Between the offset motor of a robot's waist and its hollow reducer, this gear drives the reducer's input while a fixed cable tube of Ø80 passes through its middle. Taking the top face of the reducer's input flange as datum (Ø166, six M8 threads on a 146 mm circle), the motor's pinion has 32 teeth of module 2.5, lies between 5 mm below and 24 mm above the datum, and stands 152.5 mm off the axis; a 100 × 125 × 13 ball bearing, whose lower face is 39 mm above the datum, centres the gear in the housing and has to be on it before the gear is screwed down. Peak torque at the pinion is 87.5 N m and its top speed 2,970 rpm, in grease; 200 gears are needed a year.

The centre distance fixes the teeth: 2 · 152.5 / 2.5 − 32 = 90. The gear therefore carries 87.5 · 90/32 = 246 N m, or 2.2 kN at its pitch circle. The face is 25 mm wide and lies wholly within the pinion's, so small height errors cost no contact.

16MnCr5 is turned, drilled and hobbed while soft, then case-hardened for flanks that last. The two seats are ground afterwards, because hardening moves them.

A 3 mm recess of Ø166 centres the gear on the reducer's flange. Above it a Ø106 hub ends in the bearing's journal, made 100.03 for a press fit. The six screws' heads, 13 mm across on the 146 circle, pass 4 mm outside the bearing, so it can be pressed on first. The bore of 84 leaves 2 mm all round the cable tube.

The part in CadQuery (millimetres):

```python
"""Centre gear. Its lower face lies on z = 0, so the datum, the top of the reducer's input flange, is at z = 3. WHEEL_Z and WHEEL_BEARING_Z are heights in the whole robot."""

import math
import cadquery as cq

LEAD = 0.8


def polar(r, angle):
    return r * math.cos(math.radians(angle)), r * math.sin(math.radians(angle))


MODULE = 2.5
WHEEL_TEETH = 90
BACKLASH = 0.08
WHEEL_Z, WHEEL_WIDE, WHEEL_BORE, SUN_FLANGE = 343, 25, 84, 166
BOLT_COUNT, BOLT_RADIUS, BOLT_D, BOLT_GRIP = 6, 73, 8, 22  # the screws pass beside the bearing, which is pressed on first
WHEEL_BEARING, WHEEL_BEARING_Z, WHEEL_JOURNAL = (100, 125, 13), 385, 100.03  # 61820 on an m6 journal; its outer ring stands still to the load and slides into an H7 seat
CLEAR = {3: 3.4, 4: 4.5, 5: 5.5, 6: 6.6, 8: 9, 10: 11, 12: 13.5, 16: 17.5, 20: 22}


def teeth(n, wide):
    """Involute teeth, 20 degrees."""
    pitch, alpha = MODULE * n / 2, math.radians(20)
    base, tip, root = pitch * math.cos(alpha), pitch + MODULE, pitch - 1.25 * MODULE
    involute = lambda a: math.tan(a) - a
    half = lambda r: math.degrees((math.pi * MODULE / 2 - BACKLASH) / (2 * pitch) + involute(alpha) - involute(math.acos(min(base / r, 1))))
    foot, step = root + 0.18 * MODULE, 360 / n
    profile = cq.Workplane("XY").moveTo(*polar(foot, -half(foot)))
    for k in range(n):
        a = k * step
        profile = (
            profile.threePointArc(polar(pitch, a - half(pitch)), polar(tip, a - half(tip)))
            .lineTo(*polar(tip, a + half(tip)))
            .threePointArc(polar(pitch, a + half(pitch)), polar(foot, a + half(foot)))
            .threePointArc(polar(root, a + step / 2), polar(foot, a + step - half(foot)))
        )
    return profile.close().extrude(wide)


WHEEL_SEAT, WHEEL_RECESS = WHEEL_BEARING_Z - WHEEL_Z, WHEEL_WIDE - BOLT_GRIP
WHEEL_TOP = WHEEL_SEAT + WHEEL_BEARING[2] - 0.5

hub = (
    cq.Workplane("XY", origin=(0, 0, WHEEL_WIDE))
    .circle(106 / 2)
    .extrude(WHEEL_SEAT - WHEEL_WIDE)
    .faces(">Z")
    .workplane()
    .circle(WHEEL_JOURNAL / 2)
    .extrude(WHEEL_TOP - WHEEL_SEAT)
    .faces(">Z")
    .edges()
    .chamfer(LEAD)
)

# the bore and the recess for the sun flange, with their chamfered mouths
bore = (
    cq.Workplane("XZ")
    .polyline([
        (0, 0),
        (SUN_FLANGE / 2 + 0.5, 0),
        (SUN_FLANGE / 2, 0.5),
        (SUN_FLANGE / 2, WHEEL_RECESS),
        (WHEEL_BORE / 2, WHEEL_RECESS),
        (WHEEL_BORE / 2, WHEEL_TOP - 0.5),
        (WHEEL_BORE / 2 + 0.5, WHEEL_TOP),
        (0, WHEEL_TOP),
    ])
    .close()
    .revolve(360, (0, 0, 0), (0, 1, 0))
)

holes = (
    cq.Workplane("XY")
    .polarArray(BOLT_RADIUS, 0, 360, BOLT_COUNT)
    .circle(CLEAR[BOLT_D] / 2)
    .extrude(WHEEL_WIDE)
)

result = teeth(WHEEL_TEETH, WHEEL_WIDE).union(hub).cut(bore).cut(holes)
```
